Each chessman stands on a turned, lacquered wooden plinth with a flat underside 25 mm across, and slides over polished marble squares. This part goes between the two, so that wood doesn't scratch stone and the man moves quietly. It carries only the man's weight, a few tens of grams at most, but is slid and set down thousands of times. It must not show from above. With 32 men in each of 40 sets, 1,280 are needed a year.

Felt is soft, slides quietly on polished stone and glues well to wood. A 1 mm sheet is enough under so light a man.

The disc is 22 mm across, so its edge stays 1.5 mm inside the plinth's flat. That hides it, and leaves room for a disc glued slightly off centre. Much smaller would cost stability, since the man tips over the felt's edge, now 11 mm from his axis.

A plain round outline needs only a simple steel-rule die, which pays at 1,280 a year. The disc has no hole or other feature.

The model, in FreeCAD:

```python
"""Felt."""

import FreeCAD as App
import Part
from FreeCAD import Vector

FELT_D = 22
FELT_T = 1

result = Part.makeCylinder(FELT_D / 2, FELT_T)
Part.show(result)
```
